A single slide moves all eight pistons of a pipette over 42 mm, pushed by up to 130 N from a plate on its back. The pistons stand at 9 mm pitch; their heads, 4 mm across and 1.5 mm high, lie flush with the slide's front, need 0.4 mm of sideways float, and have a rubber ring behind them that is pressed to 1.15 mm. A strip with 2.2 mm thread-forming screws, 9 and 27 mm off centre and 1.25 mm off the row, closes the front. Two 4 mm guide rods run 18 mm off centre and 8 mm off the row on one diagonal; on the other, push rods 4.9 mm across meet the front near the end of travel. The plate's M2.5 screws are on the row's line, 18 mm off centre. From its zero position, with the front 50 mm above a fixed wall, the slide must stop after 40 mm. The housing is 76 x 29 mm inside, but on one side of the row a fixed metal bar, 24 mm wide and centred, runs along the whole travel with its face 9 mm from the row's line.

It slides on steel rods, so I mould it in acetal, which needs no bushes. The body is 72 x 16 x 9 mm, cored from the back to a 4 mm floor and 2 mm walls, so that it shrinks more evenly.

Two ears round the guide rods reach 10 mm past the front. They lengthen the guidance to 19 mm and meet the wall after exactly 40 mm, so they are also the stop. One guide hole is reamed to 4.05 mm. The other is a slot, 4.15 x 4.7 mm, that points at the first; it only prevents turning, and small errors in rod spacing can't jam the slide.

Behind each push rod a hollow post runs up to the back plate, so the thrust passes almost straight through. The piston pockets are 4.8 mm wide for the float and 2.65 mm deep: 1.5 mm of head and 1.15 mm of ring. The plate's screws get metal inserts, the strip's screws 1.8 mm pilot holes.

The part in build123d (millimetres):

```python
"""Carrier."""

from math import atan2, degrees, radians, tan
from build123d import *

PITCH = 9  # pitch 9, for 96-well plates
ROW = [(k - 3.5) * PITCH for k in range(8)]
CHANNELS = [(y, 0) for y in ROW]
WALL, DRAFT, FINE_DRAFT = 2, 1, 0.6
ROOT_R = 0.5  # inside corners
IDLE, EJECT = 32, 8  # until the push rods are met, and on from there
STROKE = IDLE + EJECT
M25 = 2.5
TAPPING_PILOT = 1.8
INSERT_WALL = 0.5
SMALL_POST_D = 5
BARREL_L = 72
SEAL_WALL_T = 11
SHOULDER_X = BARREL_L + SEAL_WALL_T
ROD_Y, ROD_Z = 2 * PITCH, 8
RODS, GUIDES = ([(s * y, s * ROD_Z) for s in (1, -1)] for y in (ROD_Y, -ROD_Y))  # two diagonals, so that each pair acts on the axis
GUIDE_SLIP = 4.05
ROD_X = 16
ROD_L = 85
CARRIER_X = ROD_X + ROD_L + IDLE
CARRIER_W, CARRIER_H, CARRIER_T, CARRIER_R, CARRIER_FLOOR = 72, 16, 9, 3, 4
EAR_D, EAR_CORE, DRIVE_POST_D = 7.6, 3.8, 6.5
EAR_OUT = CARRIER_X - STROKE - SHOULDER_X  # the guides' ears meet the seal wall at the end of the stroke
SLOT_L, SLOT_W = 4.7, 4.15  # one guide is reamed; the other is a waisted slot that points at it, and only stops the turning
KEEPER_SCREWS = [(k * PITCH, 1.25) for k in (-3, -1, 1, 3)]
HEAD_H = 1.5
HEAD_ROOM = 1.15
POCKET_D, POCKET_H = 4.8, HEAD_H + HEAD_ROOM  # the heads float 0.4 each way, and the first full stroke centres them on their barrels
DRIVE_SCREWS = [(s * ROD_Y, 0) for s in (1, -1)]
UP = (Align.CENTER, Align.CENTER, Align.MIN)


def lean(height, angle):
    return height * tan(radians(angle))


def posts(places, d, root, end, mode=Mode.ADD):
    """Drafted posts or cored holes, d across at the level root."""
    r0, r1 = d / 2, d / 2 - lean(abs(end - root), FINE_DRAFT)
    with Locations(*[(x, y, min(root, end)) for x, y in places]):
        Cone(*((r0, r1) if end > root else (r1, r0)), abs(end - root), align=UP, mode=mode)


def holes(places, d, z0, z1):
    with Locations(*[(x, y, min(z0, z1)) for x, y in places]):
        Cylinder(d / 2, abs(z1 - z0), align=UP, mode=Mode.SUBTRACT)


def edges_at(piece, level):
    return piece.edges().filter_by_position(Axis.Z, level - 0.01, level + 0.01)


def drafted(width, height, radius, z0, z1, angle, x=0, y=0):
    """A block of that section at the level z0, which narrows toward z1."""
    base = Plane((x, y, z0), x_dir=(1, 0, 0), z_dir=(0, 0, z1 - z0))
    with BuildPart(mode=Mode.PRIVATE) as block:
        with BuildSketch(base):
            if radius:
                RectangleRounded(width, height, radius)
            else:
                Rectangle(width, height)
        extrude(amount=abs(z1 - z0))
        draft(block.faces().filter_by(Plane.XY, reverse=True), base, angle)
    return block.part


guide_d = GUIDE_SLIP

with BuildPart() as carrier:
    add(drafted(CARRIER_W, CARRIER_H, CARRIER_R, CARRIER_T, 0, DRAFT))
    posts(RODS, EAR_D, CARRIER_T, 0)
    posts(GUIDES, EAR_D, CARRIER_T, -EAR_OUT)
    add(drafted(CARRIER_W - 2 * WALL, CARRIER_H - 2 * WALL, CARRIER_R - WALL, CARRIER_T, CARRIER_FLOOR, DRAFT), mode=Mode.SUBTRACT)
    fillet(edges_at(carrier, CARRIER_FLOOR), ROOT_R)
    posts(RODS + GUIDES, EAR_D - 0.2, CARRIER_FLOOR, CARRIER_T)
    posts(DRIVE_SCREWS, DRIVE_POST_D, CARRIER_FLOOR, CARRIER_T)
    posts(KEEPER_SCREWS, SMALL_POST_D, CARRIER_FLOOR, CARRIER_T)
    holes(DRIVE_SCREWS, M25 + 2 * INSERT_WALL, CARRIER_FLOOR, CARRIER_T)
    holes(RODS, EAR_CORE, WALL, CARRIER_T)
    holes(KEEPER_SCREWS, TAPPING_PILOT, 0, CARRIER_T)
    holes(CHANNELS, POCKET_D, 0, POCKET_H)
    holes(GUIDES[:1], guide_d, -EAR_OUT, CARRIER_T)
    for end in (-EAR_OUT, CARRIER_T):
        with BuildSketch(), Locations(GUIDES[1]):
            SlotOverall(SLOT_L, SLOT_W, rotation=degrees(atan2(ROD_Z, -ROD_Y)))
        extrude(amount=end, taper=-FINE_DRAFT, mode=Mode.SUBTRACT)

result = carrier.part
```
